Please design the hub of a track idler for a 1.4 t tracked mower. The hub turns on a fixed axle between two fork cheeks whose inner faces are 150 mm apart. Take the middle between them as datum.

Two 6205 ball bearings (25 x 52 x 15) sit on the axle with their inner faces 47 mm either side of the datum. A cassette seal, 32 x 52 x 7, goes outside each. A steel disc, 290 mm across and 25 thick, is welded on at the datum. Its bore is cut to suit you, but it has lightening holes that start 65 mm from the axis.

The track tensioner pushes the idler with up to 12 kN. Everything runs in mud and water. We need 40 a year.

The hub has to hold two bearings in line under 12 kN and survive having a disc welded round it. It is turned from S355, which welds well, in two chuckings, and its seats are bored to size after welding.

Each end has a 51.98 mm bore, 23 mm deep. That takes the 15 mm bearing and the 7 mm seal with 1 mm to spare. The outer ring turns against a load that stands still, so it needs the 0.02 mm press to keep from creeping. Between the seats the bore drops to 44 mm, which leaves a 4 mm shoulder at 47 mm from the middle for each outer ring.

The outside is 80 mm, so the wall is 14 mm over the bearings and 18 mm under the disc. The seats start 34.5 mm from the disc's faces, out of the worst of the weld's heat. Its shrinkage can still pull them out of round and out of line by hundredths of a millimetre, as much as their whole press. So first turn them 1 mm small in diameter and 0.5 mm short in depth, weld the disc on, and only then bore both to the drawn 51.98 mm and 23 mm, clocked true to each other. At 140 mm long, the hub clears each cheek by 5 mm. Each bearing presses on its seat with 6,000 / (52 x 15) = 7.7 MPa.

CAD program (build123d, mm):

```python
"""Idler hub."""

import math
from build123d import *

N7 = 0.02
ROLLER_W = 140
WHEEL_SEAL = 8
WHEEL_BORE = 52 - N7


def less(point, origin):
    """A point as seen from an origin; a radius after its coordinates is kept."""
    return point[0] - origin[0], point[1] - origin[1], *point[2:]


def closed_face(arcs):
    """The face inside arcs (start, middle or None, end) that straight lines connect."""
    edges = []
    for (start, middle, end), following in zip(arcs, arcs[1:] + arcs[:1]):
        if middle is not None:
            edges.append(Edge.make_three_point_arc(start, middle, end))
        if (following[0] - end).length > 1e-6:
            edges.append(Edge.make_line(end, following[0]))
    face = Face(Wire(edges))
    return face if face.normal_at().Z > 0 else -face


def outline(*corners, about=(0, 0)):
    """A face from its corners, (x, y) or (x, y, radius)."""
    points, arcs = [Vector(*less(c, about)[:2]) for c in corners], []
    for k, (corner, p) in enumerate(zip(corners, points)):
        if len(corner) < 3 or not corner[2]:
            arcs.append((p, None, p))
            continue
        a, b = (points[k - 1] - p).normalized(), (points[(k + 1) % len(points)] - p).normalized()
        half, r = math.acos(a.dot(b)) / 2, corner[2]
        arcs.append((p + a * (r / math.tan(half)), p + (a + b).normalized() * (r / math.sin(half) - r), p + b * (r / math.tan(half))))
    return closed_face(arcs)


def half_section(*corners):
    """Corners (radius, z) of a piece that is turned about z."""
    return Plane.XZ * outline(*corners)


WHEEL_SEAT = ROLLER_W / 2 - WHEEL_SEAL - 15


def wheel_bore(stock=0):
    """The inside of a roller or hub, with seats for two 6205 bearings and their seals; stock: what is left on them for grinding."""
    end, seat, r = ROLLER_W / 2, WHEEL_SEAT, WHEEL_BORE / 2
    return [(r + 0.5, end), (r - stock, end - 0.5 - stock), (r - stock, seat), (22, seat), (22, -seat), (r - stock, -seat), (r - stock, 0.5 + stock - end), (r + 0.5, -end)]


end = ROLLER_W / 2
with BuildPart() as hub:
    revolve(half_section((39, -end), (40, 1 - end), (40, end - 1), (39, end), *wheel_bore()), Axis.Z)

result = hub.part
```
